Behind a laser cutter's gantry, a cable pipe ends in a plastic box, and the rod inside the pipe ends in a plastic post. Both need a common beam to stand on. We make 40 machines a year.

Measure along the beam from the first of two supports. The second is at +297 mm. Each has a flat top 20 mm long, and two 4.5 mm holes, 8 mm either side of the centreline, through a tip 10 mm thick.

The undersides of box and post are 30 mm above the supports' tops. The box covers -165 to -21 mm and has M4 threaded inserts on the centreline at -135 and -45 mm. The post has two more, at +32 and +48 mm.

The box with its share of pipe and rod weighs up to 15 N and hangs out beyond the first support. It all travels with the gantry, so keep it light.

The 30 mm between supports and box suits a 30 mm square tube with a 2 mm wall. It is stiff against both bending and twisting for little weight. With all 15 N at the box's outer end, 165 mm beyond the support, the moment is 2.5 N m. Even where the screw holes weaken the tube, this causes only about 2 MPa.

Screws through the full height would squeeze the walls together. Each hole is therefore 8.5 mm in the wall where the screw enters and 4.5 mm in the opposite one. The head passes inside and clamps a single wall. Four screws go upward into the box and post, and four go down into the supports.

The tube is 480 mm long, from just beyond the box to just past the second support. It is sawn from 6063-T6 stock, drilled and anodised black. Both ends stay open.

CAD program (OpenSCAD, mm):

```openscad
// Sleeve arm. x runs along the beam, with the middle of the first support at x = 455; z points up from the tube's mid-height.

$fn = 96;

CLEAR_4 = 4.5;
HEAD_D = 8.5;
HEAD_DEPTH = 6;
POST_SCREW = 8;
FAR_POST_Y = 495;
ARM_S = 30;
ARM_WALL = 2;
ARM_Y0 = 284;
ARM_Y1 = 764;
JUNCTION_SCREW_YS = [320, 410];
OUTRIGGER_YS = [455, 752];
ARM_SCREW_YS = concat(JUNCTION_SCREW_YS, [FAR_POST_Y - POST_SCREW, FAR_POST_Y + POST_SCREW]);
eps = 0.01;

module tube() {
    translate([ARM_Y0, 0, 0])
        rotate([90, 0, 90])
            linear_extrude(ARM_Y1 - ARM_Y0)
                difference() {
                    offset(r = ARM_WALL)
                        square(ARM_S - 2 * ARM_WALL, center = true);
                    square(ARM_S - 2 * ARM_WALL, center = true);
                }
}

// A screw's hole through the arm, from its head's side up along z.
module screw_hole() {
    translate([0, 0, -eps]) {
        cylinder(d = HEAD_D, h = HEAD_DEPTH + eps);  // heads pass one wall
        cylinder(d = CLEAR_4, h = ARM_S + 3 + eps);
    }
}

difference() {
    tube();

    for (y = ARM_SCREW_YS)
        translate([y, 0, -ARM_S / 2])
            screw_hole();

    for (y = OUTRIGGER_YS, s = [-1, 1])
        translate([y, s * POST_SCREW, ARM_S / 2])
            rotate([180, 0, 0])
                screw_hole();
}
```
